A drone's battery rides on a flat tray, 1.5 mm thick and 149 mm wide, that slides out by hand over a fixed deck. One rail on each side guides it with its underside 7 mm above the deck. From the tray's centreline, the rail backs onto two posts whose faces are 79.5 mm out, with M2.5 screws 52 mm either side of mid-length and 3.5 mm above the deck. Three more come up through the deck 76.9 mm out, at mid-length and 69 mm either side. The battery's straps need 140 mm between the rails. In a hard landing each rail takes about 61 N. The user offers up the tray by eye, anywhere from deck level to 15 mm above it, often with grit about; it must not slide in over the top of a rail. 600 a year.

Acetal slides without grease, which would hold grit, and mills cleanly in these numbers. The rail is 7 mm wide, fills the space up to the posts and leaves 145 mm for the battery.

Its groove is 1.9 mm high, 0.2 mm clear above and below the tray, and 2.2 mm deep, so 2 mm of the tray's edge rests in it. Below the groove 6.8 mm of solid plastic carries the landing load down to the deck.

The last 18 mm at each end opens into a funnel from the deck up to 15 mm, which gathers a badly aimed tray. There the rail rises from 11 to 17 mm, and this horn bars the way over the top. Both ends are alike, so one piece serves left and right.

Three tapped holes from below and two from the side take the screws. They lie behind the groove or under it, clear of the sliding tray.

The model, in build123d:

```python
"""Tray rail. x counts outward from its inner face, 72.5 mm from the tray's centreline, y from mid-length and z up from the deck."""

from build123d import *

THREAD = 2.5
TAP_DRILL, TAP_DEPTH, PILOT_DEPTH = 2.05, 7.5, 9.5
BAY_PLATE = 1.5
POST_THICK = 5
POST_CROSS_SCREW = 3.5
POST_X = 82
POST_Y = 52
RAIL_LENGTH, RAIL_WIDE, RAIL_HIGH, RAIL_GROOVE, RAIL_PLAY, RAIL_SCREW_X, RAIL_SCREWS = 148, 7, 11, 2.2, 0.2, 76.9, (-69, 0, 69)
FUNNEL, FUNNEL_TOP, HORN, HORN_R, RAIL_TAP = 18, 15, 17, 1.6, (10, 12)
RAIL_X = POST_X - POST_THICK / 2 - RAIL_WIDE
TRAY_LIFT = 7


def outline(*corners):
    """A polygon; a third number rounds that corner."""
    with BuildSketch() as shape:
        Polygon(*[corner[:2] for corner in corners], align=None)
        for x, y, *radius in corners:
            if radius and radius[0]:
                fillet(shape.vertices().sort_by_distance((x, y, 0))[0], radius[0])
    return shape.sketch


def rail_sketch():
    end = RAIL_LENGTH / 2
    right = [(end, 0), (end, HORN, 1), (end - FUNNEL, HORN, 0.5), (end - FUNNEL, RAIL_HIGH, HORN_R)]
    return outline(*right, *[(-y, z, *radius) for y, z, *radius in reversed(right)])


def groove_sketch():
    low, high, end = TRAY_LIFT - RAIL_PLAY, TRAY_LIFT + BAY_PLATE + RAIL_PLAY, RAIL_LENGTH / 2
    right = [(end - FUNNEL, low, 10), (end - 1, 0), (end + 3, 0), (end + 3, FUNNEL_TOP), (end, FUNNEL_TOP), (end - FUNNEL, high, 10)]
    return outline(*right, *[(-y, z, *radius) for y, z, *radius in reversed(right)])


def bore(start, way, diameter, depth):
    """A flat-bottomed hole, to be subtracted."""
    return Solid.make_cylinder(diameter / 2, depth, Plane(start, z_dir=way))


def tapped(start, way, depth=TAP_DEPTH, pilot=PILOT_DEPTH):
    """A tapped M2.5 hole with its pilot, to be subtracted. At mid-length, where the rail is 11 mm high, the 12 mm pilot comes out at the top."""
    return [bore(start, way, THREAD, depth), bore(start, way, TAP_DRILL, pilot)]


with BuildPart() as rail:
    extrude(Plane.YZ * rail_sketch(), RAIL_WIDE)
    extrude(Plane.YZ * groove_sketch(), RAIL_GROOVE, mode=Mode.SUBTRACT)
    add([hole for y in RAIL_SCREWS for hole in tapped((RAIL_SCREW_X - RAIL_X, y, 0), (0, 0, 1), *RAIL_TAP)], mode=Mode.SUBTRACT)
    add([bore((0, y, POST_CROSS_SCREW), (1, 0, 0), THREAD, RAIL_WIDE) for y in (POST_Y, -POST_Y)], mode=Mode.SUBTRACT)

result = rail.part
```
